This part is a small servo's frame, with motor below and gears above. Datum: upper joint, z up, x from mid-length; mm.

- Height z=0 to -22.3, in a 40.5×20.5 pocket.
- Cover recesses 38.34×18.34, depth 1.45 above, 1.15 below; 0.5 cord seals.
- Bearing, bore 6, x=-9.75, z=3.1–5.6, 540 N; a 4.2 spindle turns inside.
- Bush, shank 3.23×1.7, flange 4.4×0.6, top z=0.9, x=1.25.
- Pin 1.5, x=10.25, from z=2.8, inside a turning 8.4 drum; gear's end z=6.05.
- Motor 17×21, x=9.65, face z=-2, pilot 6×1, M1.6 screws y=±5; pinion 3.24, top z=2.
- Wheel 14.7, x=1.25, z=0.9–1.9.
- Sensor holder, pilot 7×0.8, x=-9.75, z=-2; M1.6, y=±5.7.
- Circuit board, top z=-15; M1.6, x=0.4, y=±5.9.
- Lead grommet, neck 5.5, top z=-22.9, x=-20.
- Through screws M2, (±17.7, ±7.7).
- IP54; 3,000 yearly.

Everything here hangs on the distances between bearing, pins and motor, so I mill the body from 6061-T6 and cut those seats from one datum. It is then anodised.

A 2.6 mm deck divides the block. The bearing sits on a 5.98 mm spigot with a 4.6 mm bore for the spindle. At 540 N, acting 1.25 mm above its foot, the spigot sees about 50 MPa. The boss below it is 6.9 mm across, which leaves the wheel 0.2 mm.

The 1.5 mm pin must stand over the motor pinion. I give it a 6.2 mm tower inside the drum, with a 3.8 mm room for the pinion underneath. The tower is cut back to 7.5 mm from the wheel's axis, so the wheel drops past it and meets the pinion through the open side.

The motor pocket is 17.2 mm across and leaves 1.4 mm of wall, or 1.05 mm behind the longest of the outside grooves. A ledge carries the circuit board. Rims 1.4 and 1.1 mm high enter the covers.

The model, in build123d:

```python
"""Middle body."""

from collections import namedtuple
from math import sqrt
from build123d import *

CASE_L, CASE_W, CASE_R = 40, 20, 1.5
BOTTOM_H = 5.7
BODY_H = 22.3
LEAD_IN, SMALL_LEAD_IN = 0.3, 0.2  # the small one where a thin wall or a short land leaves no more
OUTPUT_X = -9.75
SCREW_X, SCREW_Y = 17.7, 7.7
SCREW_HOLE = 2.2
RIM_INSET, RIM_R, RIM_H = 0.85, 1.2, 1.4
LOWER_RIM_H = 1.1
TRAY_WALL, TRAY_R, POST_MARGIN = 1.6, 1.25, 2.9  # wall, inside corners and screw posts of deck and bottom cover
CENTRE_X = OUTPUT_X + 11
REAR_X = CENTRE_X + 9
MOTOR_X = CENTRE_X + 8.4
DECK_Z = 0.6
WHEEL_1_Z = 0.9
WHEEL_2_Z = 2.4
Stub = namedtuple("Stub", "d length press lead_in")
STUB_2 = Stub(4.3, 1.5, 0.015, LEAD_IN)
NOSE_L = 0.25
DRUM_H = 5.4
DRUM_WEB = STUB_2.length
REAR_PIN_D = 1.5
SEAT_PLAY = 0.02
BUSH_D = 3.2
BUSH_L = 1.7
CENTRE_FLANGE_H = 0.6
FLANGE_SEAT_D = 4.6
BUSH_SEAT = BUSH_L + 0.1
FLANGE_SEAT_Z = WHEEL_1_Z - CENTRE_FLANGE_H
BEARING_BORE = 6
BEARING_W = 2.5
SPIGOT_PLAY = 0.02
SPIGOT_D = BEARING_BORE - SPIGOT_PLAY
LOWER_BEARING_Z = 3.1
GROOVES, GROOVE_PITCH, GROOVE_SHORTEST, GROOVE_STEP = 5, 3.3, 6.8, 2
GROOVE_W, GROOVE_DEPTH, GROOVE_CUTTER_D = 1, 0.35, 12  # flat floor
DECK_T = 2.6
BOSS_D, BOSS_BORE = 6.9, 4.6  # carries the lower bearing
TOWER_D, TOWER_RELIEF_R, TOWER_PIN_Z = 6.2, 7.5, 2.8  # carries the rear pin over the motor pinion
PINION_ROOM_D, PINION_ROOM_Z = 3.8, 2.3
BAY_WALL, BAY_FRONT_R, BAY_REAR_R, BAY_REAR_X, LEDGE_W = 1.7, 6.7, 3.3, -2.2, 0.8  # electronics bay
WIRE_WAY_W, MOTOR_PLAY, PILOT_PLAY, PILOT_ROOM = 7, 0.1, 0.01, 0.2
HEAD_SEAT_D, HEAD_SEAT_H = 3.4, 0.4  # of the motor screws
UNDER_DECK_Z = DECK_Z - DECK_T
CORNER_POCKET_R = 2
MOTOR_D = 17
MOTOR_PILOT_D = 6
MOTOR_PILOT_H = 1
MOTOR_SCREW_Y = 5
SMALL_D = 1.6
SMALL_HOLE = 1.8
SMALL_DRILL_D = 1.25
HOLDER_PILOT_D = 7
HOLDER_PILOT_H = 0.8
HOLDER_PLAY = 0.15
SENSOR_SCREW_Y = 5.7
LEDGE_Z = -15
BOARD_SCREW_X, BOARD_SCREW_Y, BOARD_THREAD_L, BOARD_DRILL_L = 0.4, 5.9, 3.6, 4.8
LEAD_Z = 3.6
GROMMET_NECK_W = 5.5
GROMMET_NECK_H = 3
SCREWS = [(sx * SCREW_X, sy * SCREW_Y) for sx in (-1, 1) for sy in (-1, 1)]
MOTOR_SCREWS = [(MOTOR_X, side * MOTOR_SCREW_Y) for side in (-1, 1)]
SENSOR_SCREWS = [(OUTPUT_X, side * SENSOR_SCREW_Y) for side in (-1, 1)]
BOARD_SCREWS = [(BOARD_SCREW_X, side * BOARD_SCREW_Y) for side in (-1, 1)]
UP = (Align.CENTER, Align.CENTER, Align.MIN)
DOWN = (Align.CENTER, Align.CENTER, Align.MAX)


def case_outline(inset=0.0, radius=CASE_R):
    with BuildSketch() as outline:
        RectangleRounded(CASE_L - 2 * inset, CASE_W - 2 * inset, radius)
    return outline.sketch


def rim_outline(grow=0.0):
    return case_outline(RIM_INSET - grow, RIM_R + grow)


def corner_pockets(margin):
    """Four corners that reach a margin inward of the case screws."""
    reach = 2 * (CASE_L / 2 - SCREW_X + margin)
    with BuildSketch() as pockets:
        with GridLocations(2 * (SCREW_X - margin) + reach, 2 * (SCREW_Y - margin) + reach, 2, 2):
            RectangleRounded(reach, reach, CORNER_POCKET_R)
    return pockets.sketch


def tray_outline():
    """The room inside the walls and between the screw posts."""
    with BuildSketch() as tray:
        Rectangle(CASE_L - 2 * TRAY_WALL, CASE_W - 2 * TRAY_WALL)
        add(corner_pockets(POST_MARGIN), mode=Mode.SUBTRACT)
        on_wall = [v for v in tray.vertices() if min(CASE_L / 2 - abs(v.X), CASE_W / 2 - abs(v.Y)) < TRAY_WALL + 0.01]
        fillet(on_wall, TRAY_R)
    return tray.sketch


def lead_in(d, into, size=LEAD_IN):
    """The countersink of a bore whose mouth is at z = 0 and which runs UP or DOWN from there."""
    mouth, tip = d / 2 + size, d / 4
    with BuildPart() as cone:
        Cone(*((mouth, tip) if into == UP else (tip, mouth)), mouth - tip, align=into)
    return cone.part


def groove_ends(level):
    """Where the cutter's centre stops on the two long sides, for the groove round the lead end; level 0 is the lowest."""
    run_out = sqrt(GROOVE_DEPTH * (GROOVE_CUTTER_D - GROOVE_DEPTH))
    y = CASE_W / 2 - GROOVE_DEPTH + GROOVE_CUTTER_D / 2
    lengths = (GROOVE_SHORTEST + GROOVE_STEP * level, GROOVE_SHORTEST + GROOVE_STEP * (GROOVES - 1 - level))
    return [(length - CASE_L / 2 - run_out, side * y) for length, side in zip(lengths, (-1, 1))]


def groove_z(level):
    return -BODY_H / 2 + (level - (GROOVES - 1) / 2) * GROOVE_PITCH


def groove_outline(level):
    near, far = groove_ends(level)
    with BuildSketch() as groove:
        for x, y in (near, far):
            with Locations((x, y / 2)):
                Rectangle(CASE_L / 2, abs(y), align=(Align.MAX, Align.CENTER))
        with Locations(near, far):
            Circle(GROOVE_CUTTER_D / 2)
        add(case_outline(GROOVE_DEPTH, CASE_R - GROOVE_DEPTH), mode=Mode.SUBTRACT)
    return groove.sketch


def bay_outline(front_x, rear_x, half_w, front_r, rear_r=0.0):
    with BuildSketch() as bay:
        with Locations(((front_x + rear_x) / 2, 0)):
            Rectangle(rear_x - front_x, 2 * half_w)
        fillet(bay.vertices().group_by(Axis.X)[0], front_r)
        if rear_r:
            fillet(bay.vertices().group_by(Axis.X)[-1], rear_r)
    return bay.sketch


def board_room_outline():
    """The mouth of the body: control board and motor."""
    with BuildSketch() as room:
        add(bay_outline(BAY_WALL - CASE_L / 2, MOTOR_X, CASE_W / 2 - BAY_WALL, BAY_FRONT_R))
        with Locations((MOTOR_X, 0)):
            Circle(MOTOR_D / 2 + MOTOR_PLAY)
    return room.sketch


def deep_room_outline():
    """Above the ledge: sensor bay and motor pocket, and the way between them."""
    with BuildSketch() as room:
        add(bay_outline(BAY_WALL + LEDGE_W - CASE_L / 2, BAY_REAR_X, CASE_W / 2 - BAY_WALL, BAY_FRONT_R, BAY_REAR_R))
        Rectangle(MOTOR_X, WIRE_WAY_W)
        with Locations((MOTOR_X, 0)):
            Circle(MOTOR_D / 2 + MOTOR_PLAY)
    return room.sketch


def tower_outline():
    """The rear pin's tower, cut back so that the first wheel drops past it."""
    with BuildSketch() as tower:
        with Locations((REAR_X, 0)):
            Circle(TOWER_D / 2)
        with Locations((CENTRE_X, 0)):
            Circle(TOWER_RELIEF_R, mode=Mode.SUBTRACT)
    return tower.sketch


TOWER_TOP_Z = WHEEL_2_Z + DRUM_H - DRUM_WEB - NOSE_L - 0.05
BOSS_TOP_Z = LOWER_BEARING_Z + BEARING_W - 0.1
MOUTH_Z = -BODY_H - LOWER_RIM_H
NOTCH_TOP_Z = LEAD_Z + GROMMET_NECK_H / 2 - BOTTOM_H - BODY_H

with BuildPart() as body:
    extrude(case_outline(), -BODY_H)
    for level in range(GROOVES):
        with BuildSketch(Plane.XY.offset(groove_z(level))):
            with PolarLocations(0, 2):
                add(groove_outline(level))
        extrude(amount=GROOVE_W / 2, both=True, mode=Mode.SUBTRACT)
    with BuildSketch(Plane.XY.offset(MOUTH_Z)):
        add(rim_outline())
    extrude(amount=RIM_H - MOUTH_Z)
    chamfer(body.edges().group_by(Axis.Z)[0] + body.edges().group_by(Axis.Z)[-1], SMALL_LEAD_IN)
    # Gear deck, with the bearing boss and the tower
    with BuildSketch(Plane.XY.offset(DECK_Z)):
        add(tray_outline())
    extrude(amount=RIM_H, mode=Mode.SUBTRACT)
    with BuildSketch(Plane.XY.offset(DECK_Z)):
        add(tower_outline())
    extrude(amount=TOWER_TOP_Z - DECK_Z)
    with Locations((OUTPUT_X, 0, DECK_Z)):
        Cylinder(BOSS_D / 2, LOWER_BEARING_Z - DECK_Z, align=UP)
        Cylinder(SPIGOT_D / 2, BOSS_TOP_Z - DECK_Z, align=UP)
    chamfer(body.edges().filter_by_position(Axis.Z, BOSS_TOP_Z - 0.01, BOSS_TOP_Z + 0.01), LEAD_IN)
    with Locations((CENTRE_X, 0, FLANGE_SEAT_Z)):
        Cylinder(FLANGE_SEAT_D / 2, CENTRE_FLANGE_H, align=UP, mode=Mode.SUBTRACT)
        Cylinder(BUSH_D / 2, BUSH_SEAT, align=DOWN, mode=Mode.SUBTRACT)
        add(lead_in(BUSH_D, DOWN), mode=Mode.SUBTRACT)
    with Locations((REAR_X, 0, TOWER_TOP_Z)):
        Cylinder((REAR_PIN_D + SEAT_PLAY) / 2, TOWER_TOP_Z - TOWER_PIN_Z, align=DOWN, mode=Mode.SUBTRACT)
        add(lead_in(REAR_PIN_D + SEAT_PLAY, DOWN), mode=Mode.SUBTRACT)
    # Rooms under the deck
    with BuildSketch(Plane.XY.offset(MOUTH_Z)):
        add(board_room_outline())
    extrude(amount=LEDGE_Z - MOUTH_Z, mode=Mode.SUBTRACT)
    with BuildSketch(Plane.XY.offset(LEDGE_Z)):
        add(deep_room_outline())
    extrude(amount=UNDER_DECK_Z - LEDGE_Z, mode=Mode.SUBTRACT)
    with Locations((MOTOR_X, 0, UNDER_DECK_Z)):
        Cylinder((MOTOR_PILOT_D + PILOT_PLAY) / 2, MOTOR_PILOT_H + PILOT_ROOM, align=UP, mode=Mode.SUBTRACT)
        add(lead_in(MOTOR_PILOT_D + PILOT_PLAY, UP), mode=Mode.SUBTRACT)
        Cylinder(PINION_ROOM_D / 2, PINION_ROOM_Z - UNDER_DECK_Z, align=UP, mode=Mode.SUBTRACT)
    with Locations((OUTPUT_X, 0, UNDER_DECK_Z)):
        Cylinder((HOLDER_PILOT_D + HOLDER_PLAY) / 2, HOLDER_PILOT_H + PILOT_ROOM, align=UP, mode=Mode.SUBTRACT)
        Cylinder(BOSS_BORE / 2, BODY_H, align=UP, mode=Mode.SUBTRACT)
    with Locations((-CASE_L / 2, 0, NOTCH_TOP_Z)):
        Box(4 * BAY_WALL, GROMMET_NECK_W, LOWER_RIM_H, align=DOWN, mode=Mode.SUBTRACT)
    # Screw holes
    with Locations(*SCREWS):
        Hole(SCREW_HOLE / 2)
    with Locations(*[(x, y, DECK_Z) for x, y in MOTOR_SCREWS]):
        CounterBoreHole(SMALL_HOLE / 2, HEAD_SEAT_D / 2, HEAD_SEAT_H, DECK_T)
    with Locations(*SENSOR_SCREWS):
        Hole(SMALL_D / 2)
    with Locations(*[(x, y, LEDGE_Z) for x, y in BOARD_SCREWS]):
        Cylinder(SMALL_D / 2, BOARD_THREAD_L, align=UP, mode=Mode.SUBTRACT)
        Cylinder(SMALL_DRILL_D / 2, BOARD_DRILL_L, align=UP, mode=Mode.SUBTRACT)

result = body.part
```
